- Upper floor of a mobile robot's base. It carries a lidar and takes the push of two wheel springs.
- Datum: the robot's centre, midway between its wheels; x across, y to the rear.
- Clamped between posts of about 18 mm, with M8 threads through it, at (±50, −74) and (±114, 64). The posts pass the upper body's weight straight through.
- Springs push up at (±153, 42), 62 N each and 110 N at worst, on 26 mm seats with one M4 screw.
- Lidar: 86 mm round, at (0, −194), four M3 screws on a 66 mm circle, cable from the middle of its underside.
- A small shield behind it: M3 screws at (±30, −143).
- Two looms rise at (±24, −36), each in a snap bushing for a 32 mm hole.
- A plastic cover lies over it. Stay inside an oval 510 mm wide and 500 mm long.
- 60 a year, indoors.

Since the posts carry the body, the deck only has to hold the lidar and resist the springs. A flat 3 mm S235 sheet does that, laser-cut and powder-coated, with no bends.

The outline follows the loads: a narrow nose under the lidar, and an ear on each side that reaches x = 170 over the spring. The ear is short. From the post's edge to the spring is about 36 mm, so 110 N bends it with 4 N m. Over some 60 mm of width that is about 45 MPa.

M3 and M4 threads are tapped straight into the sheet for the shield and the spring seats. The lidar's screws come from below through 3.4 mm holes, round a 32 mm cable hole. Two slots at y = −118 hold its cable with a tie. A 170 mm square window behind the middle saves 0.7 kg, and 15 mm corners keep the outline kind to hands and wires.

CAD program (CadQuery, mm):

```python
"""Deck."""

import math
import cadquery as cq

LEFT = 1
RIGHT = -1
SIDES = (LEFT, RIGHT)
SHIELD_SCREW = (30, -143)
LIDAR_Y = -194
CLEAR = {2.5: 2.9, 3: 3.4, 4: 4.5, 5: 5.5, 6: 6.6, 8: 9}
TIE_SLOT, TIE_PITCH = (7, 3), 8
DECK_TIE_Y = -118
BUSHING_D = 32
SWING_X = 153
SPRING_Y = 42
POSTS = [(50, -74), (114, 64)]
DECK_T = 3
DECK_EDGE = [(42, -238), (72, -85), (120, 18), (170, 26), (170, 60), (137, 90), (122, 222), (0, 238)]  # its ears bear on the springs
LIDAR_PCD, LOOM_HOLE = 66, (24, -36)


def polar(radius, angle):
    return radius * math.cos(math.radians(angle)), radius * math.sin(math.radians(angle))


def ring(diameter, count, start=0):
    return [polar(diameter / 2, start + 360 * k / count) for k in range(count)]


def paired(points):
    """Each point, and its twin across x = 0."""
    return [(side * p[0], *p[1:]) for p in points for side in (SIDES if p[0] else (LEFT,))]


def mirrored(half):
    """A closed outline from its half at positive x."""
    return half + [(-x, y) for x, y in half[::-1] if x]


window = (
    cq.Workplane("XY", origin=(0, 95, 0))
    .rect(170, 170)
    .extrude(DECK_T)
    .edges("|Z")
    .fillet(20)
)

deck = (
    cq.Workplane("XY")
    .polyline(mirrored(DECK_EDGE))
    .close()
    .extrude(DECK_T)
    .edges("|Z")
    .fillet(15)
    .cut(window)
)

for diameter, points in (
    (CLEAR[8], paired(POSTS)),
    (BUSHING_D, paired([LOOM_HOLE]) + [(0, LIDAR_Y)]),
    (CLEAR[3], [(x, LIDAR_Y + y) for x, y in ring(LIDAR_PCD, 4, 45)]),
    (3, paired([SHIELD_SCREW])),
    (4, paired([(SWING_X, SPRING_Y)])),
):
    holes = cq.Workplane("XY").pushPoints(points).circle(diameter / 2).extrude(DECK_T)
    deck = deck.cut(holes)

# Two slots with a bridge for a cable tie between them.
tie_slots = (
    cq.Workplane("XY")
    .pushPoints([(k * TIE_PITCH / 2, DECK_TIE_Y) for k in (-1, 1)])
    .slot2D(*TIE_SLOT, 90)
    .extrude(DECK_T)
)

result = deck.cut(tie_slots)
```
